This is the backbone of an instrument's head, which slides sideways and carries two vertical lifts. Measure x from its centreline, heights from the machine's base.
- Behind: four carriages at x = ±50, heights 75 and 202, each with M3 threads 3.5 mm deep on a 20 mm square; a drive block with M4 threads at x = 0, heights 128 and 148; a cable clip's M4 screw at x = 22.5, height 245.5.
- In front: two 230 x 12 mm upright rails at x = ±50, centred at height 161.5, with nine M3 screws at 25 mm pitch. Their 27 mm wide carriages pass 3 mm off the face.
- Also in front: M3 spacers at x = ±90, heights 56 and 270; sensor screws, M3, at x = -90 and -71, height 205, and x = 71 and 90, height 255.
- Lift yokes run 13 mm in front. Stop the lower at height 56.5, the upper at 268.
- Motor shelf at height 277: M5, x = ±30. Flag at height 41: M4, x = ±6.
- 300 yearly.

Nearly everything here screws to one of two parallel faces, so the part is a flat plate, 192 x 236 x 10 mm, milled from 6061-T6 and anodised black. The width leaves 4.5 mm of metal outside the M3 holes at x = ±90.

The shelf and the flag screw into the plate's edges. An M5 thread in a 10 mm edge has 2.5 mm of metal on each side.

The carriages behind are held by M3 screws from the front, and the lift carriages pass over them with only 3 mm of room, which is the height of an M3 cap head. I therefore sink the heads in 6.5 mm spot faces, 5 mm deep. These clear the rails' edges by 0.75 mm. With 5 mm of plate left under the head, an 8 mm screw enters the carriage by 3 mm of its 3.5 mm thread.

Two 6 mm holes on the centreline, at heights 53.5 and 271, take pressed pins. The pins' edges then stand at 56.5 and 268, where the yokes must stop.

CAD program (CadQuery, mm):

```python
"""Head plate. Its front face is y = 0; z counts from the bench, so it is 20 more than the brief's heights, which count from the top of the machine's base."""

import cadquery as cq

SIDES = (-1, 1)
THREAD_PITCH = {3: 0.5, 4: 0.7, 5: 0.8}
CLEAR = {3: 3.4, 4: 4.5, 5: 5.5}
SPOT_FACE = {3: 6.5, 4: 7.5}
THIN = 1
PIN_D = 6
BUMPER_H = 2
BASE_Z = 10
BASE_T = 10
FLOOR = BASE_Z + BASE_T
PLATE_H = 44
WELL_PITCH = 9
BAR_H = 35
DECK_T = 6
DECK_Z = FLOOR + BAR_H + DECK_T
TRAVERSE = 5 * WELL_PITCH
COMB_TRAVEL, ROD_DRAW, COMB_OVERRUN, ROD_OVERRUN = 80, 51, 0.5, 2
HOME = -TRAVERSE / 2
FRAME_T = 8
COMB_Z = DECK_Z + PLATE_H + 2 + COMB_TRAVEL
ROD_Z = COMB_Z + 2 * FRAME_T + BUMPER_H + ROD_DRAW
ARM_X = 76
ARM_T = 8
RAIL_L = 230
RAIL_HOLES = [25 * k for k in range(-4, 5)]
CARRIAGE_HOLES = [(s * 10, t * 10) for s in SIDES for t in SIDES]
HEAD_Y = 219
PLATE_T = 10
HEAD_HALF = 96
HEAD_Z = (61, 297)
YOKE_H = 30
RAIL_X = 50
RAIL_Z = HEAD_Z[1] - RAIL_L / 2 - 0.5
FLAG_PITCH = 12
SHELF_SCREWS = [(x, HEAD_Y + PLATE_T / 2) for x in (-30, 30)]
STANDOFFS = [(s * 90, z) for s in SIDES for z in (76, 290)]
LIFT_STOPS = [COMB_Z - YOKE_H - COMB_TRAVEL - COMB_OVERRUN - PIN_D / 2, ROD_Z + YOKE_H + ROD_OVERRUN + PIN_D / 2]
CROSS_RAILS = (95, 222)
CROSS_Z = 158
BLOCK_SCREW_Z = (CROSS_Z - 10, CROSS_Z + 10)
SENSOR_X, SENSOR_HOLES = ARM_X + (ARM_T + THIN) / 2, [(-9.5, 0), (9.5, 0)]
LIFT_SENSORS = [(-SENSOR_X, COMB_Z + ROD_DRAW - YOKE_H / 2 + 2), (SENSOR_X, ROD_Z + YOKE_H / 2 + 4)]  # both lifts home upward, the upper one first
LOOP_Z = 277
LOOP_X = 0
P_CLIP_HOLE = 11.5


def tapped(body, face, points, d, depth):
    """Blind threads, with the tap drill two pitches deeper."""
    pitch = THREAD_PITCH[d]
    return body.copyWorkplane(face).pushPoints(points).cboreHole(d - pitch, d, depth, depth + 2 * pitch)


def around(centres, pattern):
    return [(a + u, b + v) for a, b in centres for u, v in pattern]


carriages = around([(s * RAIL_X, z) for s in SIDES for z in CROSS_RAILS], CARRIAGE_HOLES)
plate = (
    cq.Workplane("XZ")
    .moveTo(0, sum(HEAD_Z) / 2)
    .rect(2 * HEAD_HALF, HEAD_Z[1] - HEAD_Z[0])
    .extrude(-PLATE_T)
    .edges("|Y")
    .fillet(3)
    .pushPoints([(s * RAIL_X, RAIL_Z + z) for s in SIDES for z in RAIL_HOLES] + STANDOFFS + around(LIFT_SENSORS, SENSOR_HOLES))
    .hole(3)
    .pushPoints(carriages)
    .cboreHole(CLEAR[3], SPOT_FACE[3], PLATE_T / 2)
    .pushPoints([(0, z) for z in BLOCK_SCREW_Z])
    .hole(CLEAR[4])
    .pushPoints([(0, z) for z in LIFT_STOPS])
    .hole(PIN_D)
    .pushPoints([(LOOP_X - HOME, LOOP_Z - P_CLIP_HOLE)])
    .hole(4)
)
top = cq.Workplane("XY", origin=(0, PLATE_T / 2, HEAD_Z[1]))
bottom = cq.Workplane("YX", origin=(0, PLATE_T / 2, HEAD_Z[0]))
plate = tapped(plate, top, [(x, 0) for x, _ in SHELF_SCREWS], 5, 9.5)
plate = tapped(plate, bottom, [(0, s * FLAG_PITCH / 2) for s in SIDES], 4, 8.5)

result = plate
```
